Each end of a toy's crankshaft needs a crank that swings a front leg and pulls a link, with a throw of 3 mm, and the two must stand exactly opposite each other. From the face of the shaft's bearing outward, the 3 mm shaft ends at 0.15 mm in a 2.1 mm square that runs on to 3.4 mm, a fixed ring of 11.2 mm bore reaches 4.4 mm, the leg's eye lies at 4.6 to 6.8 mm and the link's at 6.95 to 8.45 mm, both with 4.6 mm bores. A 2.2 x 6.5 mm tapping screw with a 7 mm flange, driven into the end of the crank's pin, keeps them on it. At 74 rpm, greased, the pin may take 50 N from the leg and 22 N from the link, the ring should bear the leg's push, and 400,000 are needed a year.

The ring is there to carry the load, so the crank is a disc 11 mm across that runs in it with 0.2 mm of play. It is moulded in acetal, which slides well in a plastic ring.

A solid disc 4.3 mm thick would sink as it cools. It is therefore a cup with a 1.2 mm rim and a 1.4 mm floor, and a bridge across it holds the shaft's square and the root of the pin. The square hole is 2.06 mm, a press fit, and it holds the two cranks exactly opposite each other. It also fits in three wrong positions, so the phase must be checked.

The pin is 4.4 mm thick and ends 0.25 mm beyond the link, so a screw head can't clamp the eyes. A 1.8 mm hole through it takes that tapping screw. With both loads at once it bends by 50 x 1.25 + 22 x 3.25 = 134 N mm, about 16 MPa.

A flat 0.4 mm deep on the rim takes the gate, so its stub can't rub in the ring.

The part in FreeCAD (millimetres):

```python
"""Crank. A cup with its pin on the closed face; a bridge in it carries the square and the screw.

z = 0 is its open face, 0.15 outside the face of the shaft's bearing, and z points outward.
"""

import math

import FreeCAD as App
import Part
from FreeCAD import Vector

DRAFT = 0.7
PLAY = 0.15
LEAD_IN = 0.5
PILOT = 1.8
SHAFT_SQUARE = 2.1
SHAFT_END = 16.2
BOX_BEARING_X = 12.8
THROW = 3
PIN_D = 4.4
CRANK_D = 11
CRANK_FLAT = 0.4
CRANK_WALL = 1.2
LEG_X = 17.4
LEG_PLATE = 2.2
LINK_T = 1.5
CRANK_X, LINK_X = BOX_BEARING_X + PLAY, LEG_X + LEG_PLATE + PLAY
PIN_END_X = LINK_X + LINK_T + 0.25


def outline(inset, z):
    """The crank's round with its flat, drawn in by inset."""
    r = CRANK_D / 2 - inset
    x = CRANK_FLAT - CRANK_D / 2 + inset
    y = math.sqrt(r**2 - x**2)
    start, end = Vector(x, -y, z), Vector(x, y, z)
    arc = Part.Arc(start, Vector(r, 0, z), end).toShape()
    return Part.Wire([arc, Part.LineSegment(end, start).toShape()])


def square(side, z):
    a = side / 2
    return Part.makePolygon([Vector(x, y, z) for x, y in ((-a, -a), (a, -a), (a, a), (-a, a), (-a, -a))])


height, lean = LEG_X - PLAY - CRANK_X, 0.05
inset = height * math.tan(math.radians(DRAFT))
crank = Part.makeLoft([outline(inset, 0), outline(0, height)], True, True)

hollow_h = height - CRANK_WALL - 0.2
bridge_w = SHAFT_SQUARE + 2 * CRANK_WALL + 0.4
hollow = Part.makeCylinder(CRANK_D / 2 - CRANK_WALL - lean, hollow_h)
bridge = Part.makeCylinder(bridge_w / 2, hollow_h)
bridge = bridge.fuse(Part.makeBox(2 * THROW, bridge_w, hollow_h, Vector(0, -bridge_w / 2, 0))).removeSplitter()
crank = crank.cut(hollow.cut(bridge))

pin_end = PIN_END_X - CRANK_X
pin = Part.makeCylinder(PIN_D / 2, pin_end - height, Vector(THROW, 0, height))
pin = pin.makeChamfer(0.3, [e for e in pin.Edges if e.CenterOfMass.z > pin_end - 0.01])
crank = crank.fuse(pin).removeSplitter()
crank = crank.cut(Part.makeCylinder(PILOT / 2, pin_end, Vector(THROW, 0, 0)))

mouth = SHAFT_SQUARE + 0.56
crank = crank.cut(Part.makeLoft([square(mouth, 0), square(mouth - 2 * LEAD_IN, LEAD_IN)], True, True))  # lead-in
side = SHAFT_SQUARE - 0.04
crank = crank.cut(Part.makeBox(side, side, SHAFT_END - CRANK_X + 0.1, Vector(-side / 2, -side / 2, 0)))

result = crank.removeSplitter()
Part.show(result)
```
